- Closes the aft end of an underwater drone's electronics tube, passes the motors' and lamps' leads and cools the speed controllers.
- Datum: the tube's end face and axis, mm; heights are over the axis.
- Tube: 85 outside, 76 bore for 15 depth, six M2 holes on an 80.8 circle.
- Through the cap: six motor sockets, two lamp sockets, a depth sensor and a water contact, all M8 x 1.
- The leads' plugs have 12 mm hexagon nuts, 13.9 over corners, tightened by a socket wrench 17.5 across.
- Inside, an aluminium bar 60 wide bears on the cap from height -11.5 to 3.5, held by M3 screws at 20 either side, height -7.
- An M4 screw from below fixes the cap to the hull, and takes up to 640 N when the vehicle is pulled up by its tether.
- The same screw holds a zinc anode. Toothed washers, 4.5 across, under the six cap screws bond cap and tube to each other.
- Pressure: 15 bar from outside; 0.7 bar from inside before a valve opens.
- Salt water. One per vehicle, 2,000 a year.

The cap is turned from 6061 and anodised: a 10 mm plate with a spigot 14 mm long. At 15 bar the plain plate sees 1.24 x 1.5 x (38 / 10)² = 27 MPa, which leaves room for ten holes. Outside pressure seats it on the tube; the 0.7 bar from within puts 318 N on the six M2 screws, 53 N each.

Two grooves, 72.9 mm across, hold 72 x 2 O-rings squeezed about 22%. Behind them the spigot is hollowed to 68 mm to save weight.

The bar decides where the ports go. The six motor ports lie above it, in rows at heights 11 and 27.5, and the other four below, at -17 and -27. Motor ports are at least 16.5 mm apart; wrench and neighbouring nut need 8.75 + 6.9 = 15.7. The blind M3 holes leave about 2 mm of metal. The M4 hole enters the rim between two cap screws, with 7.6 mm of thread for the 640 N. This thread and the six cap screws' seats, 4.5 mm across, are kept free of anodising, which could cut the anode off from cap and tube.

CAD program (OpenSCAD, mm):

```openscad
// Rear cap.

$fn = 96;

TUBE_D = 85;
SPIGOT_L = 14;
SPIGOT_D = 75.85;  // with room for the anodising
REAR_SPIGOT_BORE = 68;
// for O-rings 72 x 2, squeezed 22%
GROOVE_D = 72.9;
GROOVE_W = 2.8;
GROOVE_Z = [-5.5, -10.8];
FLANGE_T = 10;
CAP_SCREW_R = 40.4;
CAP_SCREWS = 6;
// diameter, pitch, thread depth, drilled depth
CAP_TAP = [2, 0.4, 7, 8];
FOOT_TAP = [4, 0.7, 7.6, 8.8];
BRIDGE_TAP = [3, 0.5, 6.3, 7.3];
MOTOR_PORTS = [for (p = [[8.5, 11], [26, 11], [8.5, 27.5]], s = [-1, 1]) [s * p[0], p[1]]];
LAMP_PORTS = [[-22, -17], [22, -17]];
SENSOR_PORT = [8, -27];
WET_PORT = [-8, -27];
PORTS = concat(MOTOR_PORTS, LAMP_PORTS, [SENSOR_PORT, WET_PORT]);
TAB_HOLE_Z = -7;
REAR_TAB_X = 20;
SIDES = [-1, 1];
eps = 0.01;

// A tapped hole that runs down from the origin, and ends in the drill's point.
module blind_tap(tap) {
    d = tap[0];
    thread = tap[2];
    drilled = tap[3];
    core = (d - tap[1]) / 2;
    rotate_extrude()
        polygon([[0, 1], [d / 2, 1], [d / 2, -thread], [core, -thread],
                 [core, -drilled], [0, -drilled - 0.6 * core]]);
}

// A cap's spigot and flange; z = 0 is the tube's end.
function spigot_contour() =
    let (r = SPIGOT_D / 2, root = GROOVE_D / 2)
    concat(
        [[r - 0.5, -SPIGOT_L], [r, -SPIGOT_L + 0.8]],
        [for (z = [GROOVE_Z[1], GROOVE_Z[0]])
            each [[r, z - GROOVE_W / 2], [root, z - GROOVE_W / 2],
                  [root, z + GROOVE_W / 2], [r, z + GROOVE_W / 2]]],
        [[r, 0], [TUBE_D / 2 - 0.3, 0], [TUBE_D / 2, 0.3],
         [TUBE_D / 2, FLANGE_T - 0.2], [TUBE_D / 2 - 0.2, FLANGE_T]]
    );

// Six screw holes through the flange, and the tapped hole on -y for the hull's screw.
module cap_holes() {
    translate([0, -TUBE_D / 2, FLANGE_T / 2])
        rotate([90, 0, 0])
            blind_tap(FOOT_TAP);
    for (k = [0 : CAP_SCREWS - 1])
        rotate([0, 0, k * 360 / CAP_SCREWS])
            translate([CAP_SCREW_R, 0, -eps])
                cylinder(d = CAP_TAP[0] + 0.2, h = FLANGE_T + 1);
}

// From the flange's outer face down to the spigot's mouth.
function rear_cap_inside() =
    let (r = REAR_SPIGOT_BORE / 2)
    [[0, FLANGE_T], [0, 0], [r, 0], [r, -SPIGOT_L + 0.5], [r + 0.5, -SPIGOT_L]];

difference() {
    rotate_extrude($fn = 192)
        polygon(concat(spigot_contour(), rear_cap_inside()));
    cap_holes();
    for (p = PORTS)
        translate([p[0], p[1], -1])
            cylinder(r = 4, h = FLANGE_T + 2);
    for (s = SIDES)
        translate([s * REAR_TAB_X, TAB_HOLE_Z, 0])
            rotate([180, 0, 0])
                blind_tap(BRIDGE_TAP);
}
```
